- Purpose: the goal of a miniature table-football game. It should read as posts, crossbar and net, and let an 8 mm ball in.
- Datum: underside of the feet, middle of the goal.
- Floor: glued joint. An opening 13.8 mm long and 28 mm wide lies centrally below, and the ball must be able to drop through it.
- Hold-down: ribs press on the feet in a recess 13.4 mm long, 54.4 mm wide and 0.8 mm high.
- The pitch has a window 13.8 x 30.8 mm round the goal.
- The cabinet's rim is 26.4 mm up; nothing may stand above it.
- Keeper's rod: 16.8 mm in front, 21.2 mm up. His boots sweep a 17.3 mm radius into the goal, and he should turn as far as possible.
- Load: 20 N sideways on a post, 21.2 mm up, without lasting bend.
- Children's fingers touch it. 200,000 a year.

One strip of 0.8 mm aluminium 5052-H32 makes feet, posts and roof. A progressive die perforates, folds and parts it, and the alloy takes an inside bend radius of one thickness. The die leaves the edges square, with burrs on them and round the net's holes, where children's fingers reach. After parting, the goals are therefore tumbled until no burr is left and the edges are rounded by at least 0.1 mm. This is done among plastic cones too big to pass the 2.1 mm holes, whose tips still reach the holes' edges.

The strip is 13 mm deep and 29.4 mm wide over the legs. That leaves a 27.8 mm mouth, about 3.5 balls, and clears the pitch window by 0.7 mm on each side. The feet reach out to 27 mm from the middle, giving the glue and the ribs a long hold against a sideways push.

The roof is as high as the rim allows, at 26.2 mm. The keeper's backswing ends with his boots against its underside, and a lower roof would stop it sooner.

The net is a grid of 2.1 mm holes, three across, with seven rows in the roof and five in each leg. All stay clear of the bends, with at least 1.5 mm of metal between holes. Stress at the holes under 20 N is estimated at 137 MPa against a yield of 193 MPa, still to be tested.

CAD program (CadQuery, mm):

```python
"""Goal. Feet on z = 0. Edges are square here; tumbling rounds them by at least 0.1 mm."""

import cadquery as cq

GOAL_DEPTH = 13
GOAL_W = 29.4
GOAL_H = 26.2
GOAL_T = 0.8  # sheet, and inside radius of its bends
FOOT_Y = 27
NET_D, NET_COLUMNS, NET_ACROSS, NET_ALONG = 2.1, 3, 4, 3.6
ROOF_ROWS, LEG_ROWS, LEG_MIDDLE = 7, 5, 12.7

t = GOAL_T / 2
half = [
    (GOAL_W / 2 - GOAL_T, GOAL_H - GOAL_T),
    (GOAL_W / 2 - GOAL_T, 0),
    (FOOT_Y, 0),
    (FOOT_Y, GOAL_T),
    (GOAL_W / 2, GOAL_T),
    (GOAL_W / 2, GOAL_H),
]
goal = (
    cq.Workplane("YZ")
    .polyline(half + [(-y, z) for y, z in half[::-1]])
    .close()
    .extrude(GOAL_DEPTH / 2, both=True)
)

# inside, then outside of the bends
goal = (
    goal.edges("|X")
    .filter(lambda e: abs(e.Center().y) < FOOT_Y - t and t < e.Center().z < GOAL_H - t)
    .fillet(GOAL_T)
)
goal = (
    goal.edges("|X")
    .filter(lambda e: abs(e.Center().y) < FOOT_Y - t and not t < e.Center().z < GOAL_H - t)
    .fillet(2 * GOAL_T)
)

goal = (
    goal.copyWorkplane(cq.Workplane("XY", origin=(0, 0, GOAL_H)))
    .rarray(NET_ACROSS, NET_ALONG, NET_COLUMNS, ROOF_ROWS)
    .hole(NET_D, 2 * GOAL_T)
)
leg_net = (
    cq.Workplane("XZ", origin=(0, 0, LEG_MIDDLE))
    .rarray(NET_ACROSS, NET_ALONG, NET_COLUMNS, LEG_ROWS)
    .circle(NET_D / 2)
    .extrude(GOAL_W, both=True)
)

result = goal.cut(leg_net)
```
